One long side of a roller bed, 20 a year. y runs from its middle, z from the floor, x outward from the bed's middle.

- Five axles end at x 404, z 437.5, y 0, ±1,064, ±2,128, on M12 bolts; ±1 mm along y to square them. 4 kN each.
- Below, at z 285, M10 screws at x 432:
  - seats: y −2,335, −1,305, −255, 330, 1,370, 2,440, each ±45
  - ties: y ±532, ±1,596, each ±35; 2,290 ±50
  
  A key reaches them from above.
- End angles, M8: y ±2,630, z 342 and 422.
- Covers lie at z 485, on M5 screws at x 432, 140 and 515 mm to either side of each axle, within y ±2,560.
- Outside, 5 mm ribs at y ±780, ±2,560, each ±43, locate by tabs at z 320–395 and 449–461.
- Bed length: 5.5 m at most.

A channel with its flanges outward gives the axles a flat inner wall and the screws a ledge that can be reached. It is folded from 5 mm S235, 5,390 mm long and 200 mm high, with 45 mm flanges and one bend radius of 7 mm.

The longest span between seats is 1,070 mm. With 4 kN in its middle, 4,000 × 1,070 / 4 / 71,000 mm³ = 15 MPa, and the sag is under 0.1 mm.

The axle holes are 16 × 13.5 mm slots, so an M12 bolt, and the roller with it, shifts 2 mm either way.

The 11 mm holes for the seat and tie screws go through both flanges. The upper ones let a key down to the screws on the lower flange. The top flange also has 18 M5 threads for the covers.

Slots 5.4 mm wide take the ribs' tabs and place them for welding. Four long 9 mm slots at z 425 and four more pairs of flange holes near the ends complete the cutting.

The model, in FreeCAD:

```python
"""Drive side frame. It lies on the bed's negative side: x outward in the brief is -x here."""

import FreeCAD as App
import Part
from FreeCAD import Vector

BOTH = (-1, 1)
CLEAR = {5: 5.5, 6: 6.6, 8: 9, 10: 11, 12: 13.5, 16: 17.5}
WELD_GAP = 0.2
SEAT_YS = (-2335, -1305, -255, 330, 1370, 2440)  # the cross tubes that carry the bed
SEAT_SCREW = 45
BED_L, BED_BOTTOM, BED_TOP, WEB_X, FLANGE_X, FRAME_T = 5390, 285, 485, 405, 450, 5
FRAME_SCREW_X, LONG_BEND = 432, 7  # the long pieces are folded with one radius
ROLLER_PITCH, ROLLERS, CONVEY_Z = 1064, 5, 500
ROLLER_YS = [(k - ROLLERS // 2) * ROLLER_PITCH for k in range(ROLLERS)]
TIE_YS = [y + ROLLER_PITCH / 2 for y in ROLLER_YS[:-1]]
TIE_SCREW = 35
MOTOR_TIE_Y = 2290
MOTOR_TIE_SCREW = 50
FLANGE_HOLE_YS = (2560, 2665)
SLOT_Z, SLOTS = 425, ((1610, 2030), (2230, 2612))  # the opposite side frame has the same slots, for its sensors; here they stay empty
ANGLE_FAR = 60
ANGLE_PITCH = 80
ANGLE_Z = 382
ANGLE_Y = BED_L / 2 - FRAME_T
COVER_SCREWS_OUT = [(-FRAME_SCREW_X, y) for y in (-515, -140, 140, 515)]
TREAD_D = 125
ROLLER_Z = CONVEY_Z - TREAD_D / 2
AXLE_SLOT = 16  # to set the rollers square and to their pitch
SIDE_GUIDE_YS = (-2560, -780, 780, 2560)
RIB_Y = 43
RIB_T = 5
RIB_TABS = ((320, 395), (449, 461))


def rounded_bar(x, low, high, radius):
    """A bar as long as the bed, from the flange edges in to x, with its two long edges at x rounded."""
    bar = Part.makeBox(x + FLANGE_X, BED_L, high - low, Vector(-FLANGE_X, -BED_L / 2, low))
    edges = [e for e in bar.Edges if abs(e.CenterOfMass.x - x) < 0.001 and abs(e.CenterOfMass.y) < 0.001]
    return bar.makeFillet(radius, edges)


def flange_holes(spots, d):
    """Holes right through both flanges."""
    return [Part.makeCylinder(d / 2, 2 * BED_TOP, Vector(x, y, 0)) for x, y in spots]


def web_holes(spots, d):
    """Holes right through the web."""
    return [Part.makeCylinder(d / 2, FLANGE_X, Vector(-FLANGE_X, y, z), Vector(1, 0, 0)) for y, z in spots]


def slots(spots, length, width):
    """Slots along y, right through the web."""
    r = width / 2
    c = length / 2 - r
    cutters = []
    for y, z in spots:
        a = Vector(-FLANGE_X, y - c, z - r)
        b = Vector(-FLANGE_X, y + c, z - r)
        right = Vector(-FLANGE_X, y + c + r, z)
        d = Vector(-FLANGE_X, y + c, z + r)
        e = Vector(-FLANGE_X, y - c, z + r)
        left = Vector(-FLANGE_X, y - c - r, z)
        wire = Part.Wire([
            Part.LineSegment(a, b).toShape(),
            Part.Arc(b, right, d).toShape(),
            Part.LineSegment(d, e).toShape(),
            Part.Arc(e, left, a).toShape(),
        ])
        cutters.append(Part.Face(wire).extrude(Vector(FLANGE_X, 0, 0)))
    return cutters


SEAT_SCREW_YS = [y + s * SEAT_SCREW for y in SEAT_YS for s in BOTH]
TIE_SCREW_YS = [y + s * TIE_SCREW for y in TIE_YS for s in BOTH] + [MOTOR_TIE_Y + s * MOTOR_TIE_SCREW for s in BOTH]
COVER_SCREWS = [(x, middle + y) for middle in ROLLER_YS for x, y in COVER_SCREWS_OUT if abs(middle + y) < SIDE_GUIDE_YS[-1]]


def make_drive_side_frame():
    """A channel with its flanges outward. The holes in the top flange let a key down to the screws below."""
    outside = rounded_bar(-WEB_X, BED_BOTTOM, BED_TOP, LONG_BEND + FRAME_T)
    inside = rounded_bar(-WEB_X - FRAME_T, BED_BOTTOM + FRAME_T, BED_TOP - FRAME_T, LONG_BEND)
    channel = outside.cut(inside)

    cutters = flange_holes([(-FRAME_SCREW_X, y) for y in SEAT_SCREW_YS + TIE_SCREW_YS], CLEAR[10])
    cutters += flange_holes([(-FRAME_SCREW_X, s * y) for y in FLANGE_HOLE_YS for s in BOTH], CLEAR[10])
    cutters += slots([(y, ROLLER_Z) for y in ROLLER_YS], AXLE_SLOT, CLEAR[12])
    heights = [ANGLE_Z + s * ANGLE_PITCH / 2 for s in BOTH]
    cutters += web_holes([(s * (ANGLE_Y - ANGLE_FAR), z) for s in BOTH for z in heights], CLEAR[8])
    for start, end in SLOTS:
        cutters += slots([(s * (start + end) / 2, SLOT_Z) for s in BOTH], end - start, CLEAR[8])

    # slots for the tabs of the guide ribs
    width = RIB_T + 2 * WELD_GAP
    for low, high in RIB_TABS:
        for y in [y + s * RIB_Y for y in SIDE_GUIDE_YS for s in BOTH]:
            corner = Vector(-FLANGE_X, y - width / 2, low - WELD_GAP)
            cutters.append(Part.makeBox(FLANGE_X, width, high - low + 2 * WELD_GAP, corner))

    # the cover's screws go in the top flange only
    for x, y in COVER_SCREWS:
        cutters.append(Part.makeCylinder(5 / 2, 3 * FRAME_T, Vector(x, y, BED_TOP - 2 * FRAME_T)))
    return channel.cut(cutters)


result = make_drive_side_frame()
Part.show(result)
```
